This plate carries the crank and geared motor that shake a sieve. It stands upright, fore and aft, in the middle of a sifter frame.

- Datum: the crank's axis; x forward, z up, in mm.
- A bearing housing on one side and the gearbox on the other both have 60 mm spigots, each 2.5 mm long.
- The housing takes four M5 screws on a 72 mm circle, at 0, 90, 180 and 270 degrees. The gearbox takes four M6 on a 100 mm circle, at 45 degrees to those.
- Frame tubes are 25 mm square. Two run across in front, with rear faces at x 83 and centres at z 40 and -102. At the rear, a tube from each side ends on the plate, centred at x -87.5, z 40.
- An M20 cable connector sits at (60, -73).
- A sheet-metal hood lies 1 mm above the upper tubes.
- Load: 700 N fore and aft, 91 mm to one side, reversing 7.8 times a second.
- Salt air and sand. 12 a year.

Both spigots share one 60.1 mm hole, so crank and gearbox line up without adjustment. The plate is 6 mm mild steel: thicker than the two 2.5 mm spigots together, and deep enough for the M5 screws to engage over 5 mm. The housing's screws are tapped into it; the gearbox's pass through 6.6 mm holes. The four holes for the housing's screws are cut at 4.2 mm and then tapped: cut at 5 mm, they would leave no metal for an M5 thread. It is laser-cut, welded and powder-coated with the frame. The 60.1 mm hole and the threads are masked from the powder: at some 0.07 mm a side, it would narrow the hole to 59.96 mm and keep the spigots out.

The rod pulls to one side, so the plate is twisted as well as pushed, and its welds matter most. At the rear it runs right through between the two tubes. Its tip stands out 6 mm behind and 6 mm below them, which gives room for a fillet weld; on top it is flush, and the weld there is ground flat to clear the hood. The tubes' ends are therefore bevelled on top, so that the weld goes right through their walls: one that only lay on the surface would be ground away.

In front it butts on the upper tube and reaches down a 40 mm wide leg to the lower one, so the twist is held at two heights. That leg also has room for the connector's 20.3 mm hole.

The part in FreeCAD (millimetres):

```python
"""Crank plate.

The origin is the hood's rear top edge, so the crank's axis lies at (455, -55). The sketch's x points forward and its y up.
"""

import math
import FreeCAD as App
import Part
from FreeCAD import Vector

PLAY = 0.3  # a laser-cut hole over what passes through it
CLEAR = {3: 3.2, 4: 4.5, 5: 5.5, 6: 6.6, 8: 9, 10: 11, 12: 12.3}  # clearance holes


def polar(radius, degrees, centre=(0, 0)):
    return centre[0] + radius * math.cos(math.radians(degrees)), centre[1] + radius * math.sin(math.radians(degrees))


GEARBOX_PCD = 100
GLAND_D = 20
SKIN = 1.5
TUBE = 25
RIVET_HEAD = 1
HOOD_GAP = SKIN + RIVET_HEAD
TOP_Z = -HOOD_GAP - TUBE / 2
RAIL_Z = -157
MID_X = 367.5
FRONT_X = 550.5
CRANK_AT = (455, -55)
CRANK_PLATE_T = 6
CRANK_PILOT = 60
CRANK_PCD = 72
CRANK_TONGUE = 6  # the plate's tip stands out under and behind the crank tubes, for their welds
SOCKET_AT = (515, -128)


def outline(*corners, radius=0):
    """A polygon with rounded corners; a third number gives a corner a radius of its own."""
    points = [Vector(c[0], c[1], 0) for c in corners]
    arcs, ends = [], []
    for i, corner in enumerate(corners):
        p = points[i]
        r = corner[2] if len(corner) > 2 else radius
        if not r:
            arcs.append(None)
            ends.append((p, p))
            continue
        u = (points[i - 1] - p).normalize()
        v = (points[(i + 1) % len(points)] - p).normalize()
        half = u.getAngle(v) / 2
        reach = r / math.tan(half)
        start, end = p + u * reach, p + v * reach
        middle = p + (u + v).normalize() * (r / math.sin(half) - r)
        arcs.append(Part.Arc(start, middle, end).toShape())
        ends.append((start, end))
    edges = []
    for i, arc in enumerate(arcs):
        if arc:
            edges.append(arc)
        edges.append(Part.LineSegment(ends[i][1], ends[(i + 1) % len(ends)][0]).toShape())
    return Part.Face(Part.Wire(edges))


def holes(d, *centres):
    """Cylinders for round holes through the plate."""
    return [Part.makeCylinder(d / 2, CRANK_PLATE_T + 2, Vector(x, y, -CRANK_PLATE_T / 2 - 1)) for x, y in centres]


def bolt_circle(pcd, count, start=0, centre=(0, 0)):
    return [polar(pcd / 2, start + k * 360 / count, centre) for k in range(count)]


rear, front, top, under, low = MID_X + TUBE / 2, FRONT_X - TUBE / 2, TOP_Z + TUBE / 2, TOP_Z - TUBE / 2, RAIL_Z - 10
tip = [(rear - TUBE - CRANK_TONGUE, z) for z in (top, under - CRANK_TONGUE)]
profile = outline(*tip, (rear + 25, CRANK_AT[1] - 50, 15), (front - 48, CRANK_AT[1] - 50, 15), (front - 40, low), (front, low), (front, top, 0), radius=3)
profile.translate(Vector(0, 0, -CRANK_PLATE_T / 2))
plate = profile.extrude(Vector(0, 0, CRANK_PLATE_T))

cutters = holes(CRANK_PILOT + 0.1, CRANK_AT)
cutters += holes(CLEAR[6], *bolt_circle(GEARBOX_PCD, 4, 45, CRANK_AT))
cutters += holes(4.2, *bolt_circle(CRANK_PCD, 4, 0, CRANK_AT))  # core holes, tapped M5 after cutting
cutters += holes(GLAND_D + PLAY, SOCKET_AT)

result = plate.cut(cutters)
Part.show(result)
```
